- The top of a disinfection robot: it spreads dry mist of dilute peroxide or hypochlorous acid to four sides, upward over nearby furniture.
- Datum: the seat plane on top of a flat gasket 61 x 74 mm, z up.
- It screws by hand onto a stack 76 mm across with a 40 mm bore. The stack's thread, 60 x 2, stands from z 1.6 to 11.6.
- Four nozzles are welded in. Each has a shank 16.08 mm across and 14 mm long, a 12 mm bore and a 22 mm flange.
- A sensor case beside the stack reaches up to z -20; mist should not blow onto it.
- Pressure is about 0.002 bar. The head is wiped daily and taken off for cleaning.
- Make 200 a year.

Mist at 200 Pa needs a wide, short way out. The head is therefore a cup: a 57.8 mm well, 42 mm deep, from which four 16 mm bores lead straight to the nozzles.

The bores leave square to a cone between the 128 mm waist and the 96 mm crown. That points them 28 degrees upward, clear of the sensor case, and the cone's 27 mm of straight flank has room for a 22 mm flange. But the flange is flat and the cone is round: straight on the cone, the flange would touch along one line only, and at its sides the cone falls away by 1 mm. Residue would gather in that gap, where no cloth reaches. So each bore has a flat 1 mm deep, square to the bore and milled in the same jig right across the cone, from waist to crown. At the bore's middle it is 22.5 mm wide, enough for the flange, and it runs out at both ends, so that no step is left round the flange.

PP resists both liquids and welds to the nozzles. With round faces but for these four flats, the head is turned from rod; only the flats and the nozzle bores need a jig.

The thread runs up to z 18. The bores cut into it from about z 16, well above the stack's end at 11.6. A 1.5 mm lead-in helps to start it by hand. The underside is flat to beyond the gasket's 74 mm, and radii of 5 to 8 mm on the outer edges make it easy to wipe.

The part in CadQuery (millimetres):

```python
"""Mist head."""

import math
import cadquery as cq

STACK_THREAD = 60
MIST_D = 128
MIST_H = 54
MIST_WAIST = 24
MIST_CROWN = 96
NOZZLE_D = 16
MIST_FLAT = 1  # depth of the flats under the nozzles' flanges


def polar(r, degrees):
    return r * math.cos(math.radians(degrees)), r * math.sin(math.radians(degrees))


def outline(points):
    """A sketch through corners (u, v), or (u, v, radius) where they are rounded."""
    corners = [p[:2] for p in points]
    sketch = cq.Sketch().polygon(corners + corners[:1])
    for u, v, r in (p for p in points if len(p) == 3):
        sketch = sketch.reset().vertices(cq.selectors.NearestToPointSelector((u, v, 0))).fillet(r)
    return sketch.reset()


NOZZLES = [
    cq.Plane(
        origin=(*polar((MIST_D + MIST_CROWN) / 4, a), (MIST_WAIST + MIST_H) / 2),
        xDir=(*polar(1, a + 90), 0),
        normal=(*polar(MIST_H - MIST_WAIST, a), (MIST_D - MIST_CROWN) / 2),
    )
    for a in range(45, 360, 90)
]
MIST_BORE = STACK_THREAD - 2.2
MIST_DEEP = 42
MIST_LEAD = 1.5
MIST_THREAD = 18
NOZZLE_WAY = 38
MIST_PROFILE = [
    (0, MIST_DEEP),
    (MIST_BORE / 2, MIST_DEEP),
    (MIST_BORE / 2, MIST_THREAD),
    (STACK_THREAD / 2, MIST_THREAD),
    (STACK_THREAD / 2, MIST_LEAD),
    (STACK_THREAD / 2 + MIST_LEAD, 0),
    (MIST_D / 2 - 16, 0, 8),
    (MIST_D / 2, 8, 5),
    (MIST_D / 2, MIST_WAIST, 8),
    (MIST_CROWN / 2, MIST_H, 8),
    (0, MIST_H),
]

head = cq.Workplane("XZ").placeSketch(outline(MIST_PROFILE)).revolve(360, (0, 0, 0), (0, 1, 0))

for nozzle in NOZZLES:
    seat = cq.Workplane(nozzle).workplane(offset=-MIST_FLAT)
    way = seat.circle(NOZZLE_D / 2).extrude(NOZZLE_WAY, both=True)
    flat = seat.box(MIST_H, MIST_H, MIST_H, centered=(True, True, False))  # the flat, right across the cone
    head = head.cut(way).cut(flat)

result = head
```
